We need the fixed axle for a pair of track rollers, one on each side of a track beam.

- The beam is a steel box 80 mm wide with 3 mm walls, and a 25 mm hole through both. Its middle is the datum.
- Each roller runs on a sealed bearing with a 20 mm bore, 20.6 mm wide, whose inner ring starts 73 mm from the datum.
- A lip seal for a 25 mm shaft runs between 56 and 63 mm.
- Each inner ring is held from outside by a 4 mm washer and an M8 screw.
- One roller may take 2.75 kN on a bump.
- The axle stands still, in sludge and water.
- Quantity: 240 a year.

The seal runs on the axle itself, so rust there would soon end the bearing. That decides for 304, turned from bar and welded into the beam.

The middle is 24.9 mm in diameter, to pass the beam's holes and carry the seals. It ends in shoulders 73 mm each way, where the 20 mm journals begin. The journals stop at 93 mm, 0.6 mm short of the bearing's outer face, so the washer clamps the inner ring and not the axle. Each end has an M8 thread 18 mm deep.

The worst section is at the beam's face. The bearing's middle lies 43 mm outside it, so 2.75 kN gives 119 N m, and 79 MPa on 24.9 mm. At the shoulder the lever is only 10.3 mm and the stress 36 MPa. The steel yields at about 205. Both ends are alike, so the axle can't go in the wrong way round.

The part in FreeCAD (millimetres):

```python
"""Roller axle."""

from math import radians, tan

import FreeCAD as App
import Part
from FreeCAD import Vector

SIDES = (-1, 1)
LEAD_IN = 0.5
ROLLER_GAP = 56
AXLE_D = 25
JOURNAL_D = 20
ROLLER_SEAT = 17
PITCH = {3: 0.5, 4: 0.7, 5: 0.8, 6: 1, 8: 1.25, 10: 1.5, 12: 1.75, 20: 2.5}


def round_body(*steps, edge=LEAD_IN):
    """A body of revolution about z from outside steps (diameter, from, to), its outer edges chamfered."""
    bars = []
    for d, z0, z1 in steps:
        bar = Part.makeCylinder(d / 2, z1 - z0, Vector(0, 0, z0))
        rims = [e for e in bar.Edges if isinstance(e.Curve, Part.Circle)]
        bars.append(bar.makeChamfer(edge, rims))
    return bars[0].multiFuse(bars[1:]).removeSplitter()


def drilled(mouth, way, d, depth, pilot, pilot_depth):
    """The room of a blind tapped hole with its drill point: d wide for depth, then as wide as its tap drill."""
    r = pilot / 2
    thread = Part.makeCylinder(d / 2, depth, mouth, way)
    drill = Part.makeCylinder(r, pilot_depth - depth, mouth + way * depth, way)
    point = Part.makeCone(r, 0, r * tan(radians(20)), mouth + way * pilot_depth, way)
    return thread.multiFuse([drill, point])


def tap_drill(d):
    return round(d - PITCH[d] + 0.01, 1)


def tapped(mouth, way, d, depth):
    return drilled(mouth, way, d, depth, tap_drill(d), depth + 2 * PITCH[d])


AXLE_SHOULDER = ROLLER_GAP + ROLLER_SEAT
AXLE_END = AXLE_SHOULDER + JOURNAL_D

body = round_body((AXLE_D - 0.1, -AXLE_SHOULDER, AXLE_SHOULDER), (JOURNAL_D, -AXLE_END, AXLE_END))

for s in SIDES:
    body = body.cut(tapped(Vector(0, 0, s * AXLE_END), Vector(0, 0, -s), 8, 18))

result = body.removeSplitter()
Part.show(result)
```
